- Carries the soft stop that ends the closing stroke of hair scissors, and lets the fitter set where that stroke ends.
- Datum: flat seat on the outside of the thumb ring, outward positive, mm.
- Ring wall: aluminium, 2.5 thick, tapped M2 x 0.4 right through. The thumb is on the far side. Thread lock holds the stud once it is set.
- Silicone cap moulded on: 4.3 across, 2.6 high. Its top must stand at 3.5, adjustable by 0.4 each way, and be turned by gripping the cap.
- The cap must not pull off or shear round its edge.
- Push along the axis: 5 to 10 N at each snip, 30 N at worst.
- Sweat and disinfectant. It is in plain view, so it should look bright.
- Quantity: 20,000 a year.

A headed part with a rolled thread wastes little metal at this volume, so I choose brass C260, which upsets well, plated with nickel for looks and sweat.

The collar, 4.2 mm across and 0.5 mm thick, gives the silicone a firm base. It stands 0.4 mm off the seat at mid-setting, exactly one turn, so the stud can go either way. The thread starts 0.4 mm below the collar and the stud ends at 2.4 mm, so it stays inside the 2.5 mm wall at every setting. A stud of 3.1 mm would fill the wall at mid-setting, but its chamfered end would enter the thumb opening by 0.2 mm, or 0.6 mm when turned right in. The thumb presses just there at each snip, and the thread's end would chafe it. The price is a shorter hold: turned out, about 1.4 mm instead of 2.1 mm, where 30 N shears its thread at only some 6 MPa.

Above the collar a 2.2 mm neck under a 3 mm knob keeps the cap from pulling off. If both were round and smooth, the cap could slip round on them when the fitter grips it to turn the stud. So the knob's side has a straight knurl, 0.2 mm deep, for the silicone to fill. With a 2.6 mm neck the grooves would cut right through the ledge that the silicone hooks under; the 2.2 mm neck leaves 0.2 mm of ledge behind them. The knob's top edge is rounded by 0.8 mm so that it doesn't cut the silicone. At 30 N the 1.68 mm shank sees 14 MPa.

CAD program (OpenSCAD, mm):

```openscad
// Bumper stud, outward along +Z. Z = 0 is the collar's underside, 0.4 above the brief's seat at mid-setting.

$fn = 96;

STUD_D = 2;  // M2
STUD_PITCH = 0.4;
EDGE_BREAK = 0.15;
COLLAR_D = 4.2;
COLLAR_T = 0.5;
// the rolled thread, under size for the coats, ends one pitch short of the collar
STUD_L = 2.4;
SHANK_D = 1.68;
SHANK_L = STUD_PITCH;
// the knob that the cap is moulded over
NECK_D = 2.2;
NECK_L = 0.6;
KNOB_D = 3;
KNOB_L = 1.2;
KNOB_R = 0.8;
// straight grooves in the knob's side, so that the cap turns the stud
KNURL_N = 18;
KNURL_DEPTH = 0.2;

knob = COLLAR_T + NECK_L;
top = COLLAR_T + NECK_L + KNOB_L;

module stud() {
    rotate_extrude()
        polygon(concat(
            [
                [0, -STUD_L],
                [STUD_D / 2 - EDGE_BREAK, -STUD_L],
                [STUD_D / 2, -STUD_L + EDGE_BREAK],
                [STUD_D / 2, -SHANK_L],
                [SHANK_D / 2, -SHANK_L],
                [SHANK_D / 2, 0],
                [COLLAR_D / 2, 0],
                [COLLAR_D / 2, COLLAR_T],
                [NECK_D / 2, COLLAR_T],
                [NECK_D / 2, knob],
                [KNOB_D / 2, knob]
            ],
            [
                for (a = [0 : 360 / $fn : 90])
                    [KNOB_D / 2 - KNOB_R + KNOB_R * cos(a), top - KNOB_R + KNOB_R * sin(a)]
            ],
            [[0, top]]
        ));
}

module knurl() {
    translate([0, 0, COLLAR_T + NECK_L / 2])  // starts in the free space under the knob
        for (i = [0 : KNURL_N - 1])
            rotate([0, 0, (i + 0.5) * 360 / KNURL_N])
                translate([KNOB_D / 2, 0, 0])
                    cylinder(r = KNURL_DEPTH, h = NECK_L / 2 + KNOB_L, $fn = 4);
}

difference() {
    stud();
    knurl();
}
```
